A contact is wanted that joins one punched-down wire to a circuit board, 4.8 million a year. Datum: the board's top face; z up, in mm.
- Wire: solid copper, 0.40 to 0.64 in diameter, insulated, pushed down from above and stopped with its underside at z 11. The contact cuts the insulation and keeps a lasting grip.
- Board: 1.6 thick, plated hole of 2.0. No soldering is possible, and at most 3 may stand out below.
- Plastic block, entered from below: pocket 3.3 wide at z 0, narrowing to 3.1 at z 9.5; its thickness narrows from 1.04 to 0.84. Above it there is 2.8 of width. The contact must stay in the block by itself before the board is fitted.
- Current 0.5 A, indoors, up to 60 °C.

At millions a year, one flat stamping should do everything. Phosphor bronze strip, 0.8 mm thick and tinned, is both spring and conductor.

At the top, a vee leads the wire into a slit of 0.18 mm, narrower than the thinnest copper. A relief below it, 0.8 mm wide, lengthens the two beams so that they can spread by up to 0.46 mm. I estimate a grip of about 20 N on 24 AWG, to be tested.

The foot has two pairs of barbs, sloped above and square below, which bite 0.1 mm a side into the pocket and resist being pulled back out.

The tail is a needle eye 2.1 mm wide. At this thickness a 2.0 mm hole takes only 2 × √(1² - 0.4²) = 1.83 mm, so the eye closes by about 0.27 mm and grips without solder. It runs from the nose up into the foot, so its legs give along the whole hole. The tail ends 2.2 mm below the board.

The part in FreeCAD (millimetres):

```python
"""Fork contact. Insulation displacement contact, drawn flat, with the brief's z along y; its beams press 24 AWG copper with about 20 N"""

from math import isclose, radians, tan

import FreeCAD as App
import Part
from FreeCAD import Vector

DRAFT = 0.6
POCKET_W = 3.3
FORK_W, FORK_TIP_W, FORK_T, FORK_TIP_Z = 3.1, 1.9, 0.8, 13.8
RELIEF_Z, SLIT_Z, VEE_Z, VEE_W, RELIEF_W = 6, 10.2, 12.6, 1.2, 0.8
SLIT_W = 0.18  # the slit is sheared, then opened by a coin at its root; the coin's dent is left off
FOOT_W, FORK_BARB_ZS, FORK_BARB_L, FORK_BITE = 2.8, (1.2, 3.6), 1.4, 0.1
TAIL_W, TAIL_TIP_W, TAIL_TAPER_Z, TAIL_END = 2.1, 1.2, -1.1, -3.8  # needle eye, pressed into the board
TAIL_EYE_ZS, TAIL_EYE_WS, TAIL_EYE_RS = (-2.5, -1, 2.4), (0.3, 0.8, 0.8), (0.15, 5, 0.35)  # it runs from the nose up into the foot, so that its legs give all along the hole


def mirrored(half):
    return half + [(-x, z) for x, z in half[::-1]]


def ease(depth):
    """How much wider a drafted pocket is at its mouth than at its floor."""
    return 2 * depth * tan(radians(DRAFT))


def plate(points):
    outline = Part.makePolygon([Vector(x, y, 0) for x, y in points + points[:1]])
    return Part.Face(outline).extrude(Vector(0, 0, FORK_T))


FORK_BARBS = [point for z in FORK_BARB_ZS for point in ((FOOT_W / 2, z), ((POCKET_W - ease(z)) / 2 + FORK_BITE, z), (FOOT_W / 2, z + FORK_BARB_L))]
FORK_SIDE = [(TAIL_TIP_W / 2, TAIL_END), (TAIL_W / 2, TAIL_TAPER_Z), (TAIL_W / 2, 0), (FOOT_W / 2, 0), *FORK_BARBS[:-1],
             (FORK_W / 2, FORK_BARBS[-1][1]), (FORK_W / 2, RELIEF_Z), (FORK_TIP_W / 2, FORK_TIP_Z)]
FORK_SLIT = mirrored([(SLIT_W / 2, SLIT_Z - RELIEF_W), (SLIT_W / 2, VEE_Z), (VEE_W / 2, FORK_TIP_Z), (VEE_W / 2, FORK_TIP_Z + FORK_T)])
FORK_EYE = mirrored([(width / 2, z) for width, z in zip(TAIL_EYE_WS, TAIL_EYE_ZS)])

slit = plate(FORK_SLIT)

r = RELIEF_W / 2
low, high = RELIEF_Z + r, SLIT_Z - r
relief_outline = Part.Wire([
    Part.LineSegment(Vector(r, low, 0), Vector(r, high, 0)).toShape(),
    Part.Arc(Vector(r, high, 0), Vector(0, SLIT_Z, 0), Vector(-r, high, 0)).toShape(),
    Part.LineSegment(Vector(-r, high, 0), Vector(-r, low, 0)).toShape(),
    Part.Arc(Vector(-r, low, 0), Vector(0, RELIEF_Z, 0), Vector(r, low, 0)).toShape(),
])
relief = Part.Face(relief_outline).extrude(Vector(0, 0, FORK_T))

eye = plate(FORK_EYE)
for z, radius in zip(TAIL_EYE_ZS, TAIL_EYE_RS):
    corners = [
        e for e in eye.Edges
        if isclose(e.CenterOfMass.y, z, abs_tol=1e-5) and isclose(e.CenterOfMass.z, FORK_T / 2, abs_tol=1e-5)
    ]
    eye = eye.makeFillet(radius, corners)

fork = plate(mirrored(FORK_SIDE)).cut(slit).cut(relief).cut(eye)

result = fork
Part.show(result)
```
